Two members tie the left and right track frames of a small crawler together and carry the machine on top. You are designing that member; we need 400 a year.

It fits between two vertical steel walls whose faces stand 612 mm apart, and is welded to both. The tracks' middles are 740 mm apart. A row of feet, clamped or welded anywhere along the top, puts 500 kg on each member.

The worse case is a machine standing on two diagonal corners. Each member then carries 5.6 kN of vertical shear from wall to wall, with its ends held by the walls. It lives outdoors in rain and mud. Its underside must stay 100 mm above the ground and its top below 230 mm.

The diagonal case governs: 5.6 kN × 306 mm = 1.7 kN m at each end, with some torsion as well. A closed section suits both, and a square one gives the feet a flat top to be clamped or welded to.

I take S355 square tube, 80 × 80 × 5. Its section modulus is 32.9 cm³, so the ends see about 57 MPa with the payload's 2.45 kN × 64 mm added. That is low for the steel, and leaves something for the welds. The payload alone gives 2.45 kN × 370 mm = 0.91 kN m in the middle, or 28 MPa. The 80 mm height fits the 130 mm that is free.

The tube is sawn square to 612 mm. Welding shuts both ends, so a 6 mm hole in the middle of the underside lets the air out while they are welded, and any water later.

The model, in build123d:

```python
"""Crossbeam. x runs from wall to wall, z is up; the origin is the middle of the tube, 162 mm above the ground."""

from build123d import *

GAUGE = 740
WALL = 6
FRAME_W = 120
PLATE_T = 10  # the walls that the beam is welded to
INSIDE = FRAME_W / 2 - WALL
INNER_FACE = INSIDE + PLATE_T
BEAM = 80
BEAM_WALL = 5
BEAM_R = 10
BEAM_L = GAUGE - 2 * INNER_FACE
BEAM_VENT = 6  # lets the air out while the ends are welded, and water later

with BuildPart() as beam:
    with BuildSketch(Plane.YZ):
        RectangleRounded(BEAM, BEAM, BEAM_R)
        RectangleRounded(BEAM - 2 * BEAM_WALL, BEAM - 2 * BEAM_WALL, BEAM_R - BEAM_WALL, mode=Mode.SUBTRACT)
    extrude(amount=BEAM_L / 2, both=True)
    with BuildSketch():
        Circle(BEAM_VENT / 2)
    extrude(amount=-BEAM, mode=Mode.SUBTRACT)

result = beam.part
```
